- Holds a 28 kg cast driver bar down on a slip table's plate during transport. Two straps per table, 40 a year.
- Datum: the plate's top face, midway between its side edges. x is positive towards the edge with the short tail.
- Plate: edges at x = ±457.2 mm. An M8 screw enters the edge at x = -457.2, 16 mm below the top, through a 3 mm spacer. Foam, squeezed to 3 mm, covers the corner; its outer radius is 7 mm.
- Bar: each strap passes through one 38.1 mm bore, 50.8 mm long and centred 161 mm up. The bores' middles are at x = 17.4 and 32.6 mm, their axes 2.5° off the strap's line in plan. One design must fit both.
- Tail: rises from the far edge at 19.7° and laps under the strap. A 32 mm crimp sleeve for two 16 x 0.5 mm strips joins them at x = 343 mm, 44 mm up.
- Tension: 1.5 kN. Damp is possible in transit.

The strap must pull the bar down from inside its bore and fit either bore.

- **Strip:** 16 x 0.5 mm, to suit the sleeve. At the 9 mm screw hole the stress is 1,500/((16 - 9) x 0.5) = 429 MPa. Mild steel would yield there, so I use spring steel, cut and bent, with thin paint against rust.
- **Run:** it climbs at 17.7° on one side and falls at 19.7° on the other. Each strap therefore presses down with 1.5 x (sin 17.7° + sin 19.7°) = 0.96 kN, over three times the bar's weight.
- **Flat top:** 72 mm between corners. Together the two skewed bores span 66 mm, so both bends stay outside either bore.
- **Bends:** 7 mm inside radius, to follow the foam at the plate's corner.
- **Ends:** the hole's centre is 12 mm from the strip's end, which leaves 7.5 mm of metal behind the screw. The other end laps the tail by 50 mm, 9 mm beyond the sleeve each way.

The part in build123d (millimetres):

```python
"""Strap. x and the origin are the brief's; y is the height above the plate's top face, z runs across the strip's width."""

from math import sqrt
from build123d import *

PLATE_W = 914.4
DRIVE_D = 38.1
DRIVE_EDGE = 42
SLING_DROP = 16
BAR_X = 25
BAR_H = 203
STRAP_W, STRAP_T, STRAP_FLAT, STRAP_LAP, STRAP_SEAL_AT = 16, 0.5, 72, 50, 125
PAD_T = 4
PAD_FITTED = 3
CLEAR = {4: 4.5, 5: 5.5, 6: 6.6, 8: 9, 10: 11, 12: 13.5}
EDGE = PLATE_W / 2
STRAP_R = PAD_T + PAD_FITTED
STRAP_RISE = BAR_H - DRIVE_EDGE - sqrt(DRIVE_D**2 - (STRAP_W + 2.5)**2) / 2 + STRAP_T / 2  # it lies in the bar's outer holes
STRAP_KNEE = Vector(EDGE + PAD_FITTED + STRAP_T / 2, 1.2)
STRAP_CREST = Vector(BAR_X + STRAP_FLAT / 2, STRAP_RISE)
STRAP_WAY = (STRAP_CREST - Vector(0, STRAP_T) - STRAP_KNEE).normalized()
STRAP_JOINT = STRAP_KNEE + STRAP_WAY * STRAP_SEAL_AT
STRAP_PATH = [(-STRAP_KNEE.X, -SLING_DROP - 12), (-STRAP_KNEE.X, STRAP_KNEE.Y), STRAP_CREST - Vector(STRAP_FLAT, 0), STRAP_CREST,
              STRAP_JOINT + Vector(0, STRAP_T) - STRAP_WAY * STRAP_LAP / 2]


def facing(at, way):
    """A place on a face, its z pointing out of it."""
    return Location(at, {"-Y": (90, 0, 0), "+Y": (-90, 0, 0), "+X": (0, 90, 0), "-X": (0, -90, 0), "-Z": (180, 0, 0)}[way])


def bent_strip(path, radius, thickness, width, start=0):
    """Sheet bent along a middle line in XY, with one inner radius; its width runs up from z = start."""
    with BuildPart(mode=Mode.PRIVATE) as strip:
        with BuildSketch(Plane.XY.offset(start)):
            with BuildLine():
                FilletPolyline(*path, radius=radius + thickness / 2)
            trace(line_width=thickness)
        extrude(amount=width, dir=(0, 0, 1))
    return strip.part


path = STRAP_PATH

with BuildPart() as strap:
    add(bent_strip(path, STRAP_R, STRAP_T, STRAP_W, -STRAP_W / 2))
    with Locations(facing((path[0][0], -SLING_DROP, 0), "+X")):
        Hole(CLEAR[8] / 2, STRAP_T)

result = strap.part
```
